- Carries a front stop on a hand-operated sheet folder. The sheet's edge is drawn against an upright at the rod's front end, which sets the flange width.
- All positions are from the bend line.
- Guide: a sleeve 16 mm square inside, from 8 mm in front to 117 mm behind, centred 191.5 mm below. An M6 hand screw presses the rod up against its roof.
- Upright: 15 x 15 x 2 mm square tube with its foot mitred at 45 degrees. Its rear face must set from 19 to 467 mm in front.
- Settings are read at the folding leaf's front face, 19 mm in front. The setting of 185 mm, where the leaf swings past the upright, must be easy to find.
- Pass under the leaf, 171.5 mm below.
- Load: 125 N, half a sheet's weight, pulling forward 1.5 mm below the bend line.
- Damp, unheated containers. 600 a year.

The rod has to slide, lock and show its setting without a separate rule. It is 15 x 15 x 2 mm square tube in S355, sawn and powder coated black, with 1 mm of total play in the sleeve. The front end is mitred at 45 degrees to meet the upright.

The centre line is 600 mm long. At the 467 mm setting the rear end still stands 8.5 mm beyond the sleeve, so the full 125 mm of guide is used.

The pull acts 189.5 mm above the rod: 125 x 0.1895 = 24 N m. On about 320 mm³ at a scale mark that is 75 MPa.

Marks run every 10 mm from 30 to 460, longer at each 50. Each lies 19 mm nearer the stop face than its setting, because it is read at the leaf's front. They are milled 0.5 mm deep to show through the coat, which leaves 1.5 mm of wall. A round 4 mm mark shows 185.

CAD program (CadQuery, mm):

```python
"""Stop rod. Its scale is read at the leaf's front face; at the round mark the leaf swings past the upright.
The origin is not the bend line: it lies where the rod's centre line meets the upright's, 7.5 in front of the stop face. x runs to the rear and z up."""

from math import radians, tan
import cadquery as cq

STOP_TUBE = (15, 15, 2, 3)
STOP_LENGTH = 600
CORNER_CUT = (0, 45)
STOP_SCALE, SCALE_TICK_W, SCALE_TICK_DEPTH = range(30, 461, 10), 1, 0.5
STOP_PARKED, PARK_MARK_D = 185, 4  # the leaf passes within 10 of this setting
LEAF_FRONT = -19


def on_scale(setting):
    """The place along a stop rod that lies under the leaf's front face at that setting."""
    return setting + LEAF_FRONT + STOP_TUBE[1] / 2


SCALE_TICKS = [(on_scale(setting), 4 if setting % 50 else 8) for setting in STOP_SCALE]  # place and length

width, height, wall, radius = STOP_TUBE
spare = 100


def rounded_bar(width, height, radius):
    return (
        cq.Workplane("YZ", origin=(-spare, 0, 0))
        .rect(width, height)
        .extrude(STOP_LENGTH + spare)
        .edges("|X")
        .fillet(radius)
    )


tube = rounded_bar(width, height, radius).cut(
    rounded_bar(width - 2 * wall, height - 2 * wall, radius - wall)
)

# The bevelled saw cut at the start
reach = 2 * spare
run = reach * tan(radians(CORNER_CUT[1]))
waste = (
    cq.Workplane("XZ")
    .polyline([(-run, -reach), (run, reach), (-run, reach)])
    .close()
    .extrude(width, both=True)
)

marks = cq.Workplane("XY", origin=(0, 0, height / 2))
for x, length in SCALE_TICKS:
    marks = marks.moveTo(x, 0).slot2D(length, SCALE_TICK_W, 90)
marks = marks.moveTo(on_scale(STOP_PARKED), 0).circle(PARK_MARK_D / 2).extrude(-SCALE_TICK_DEPTH)

result = tube.cut(waste).cut(marks)
```
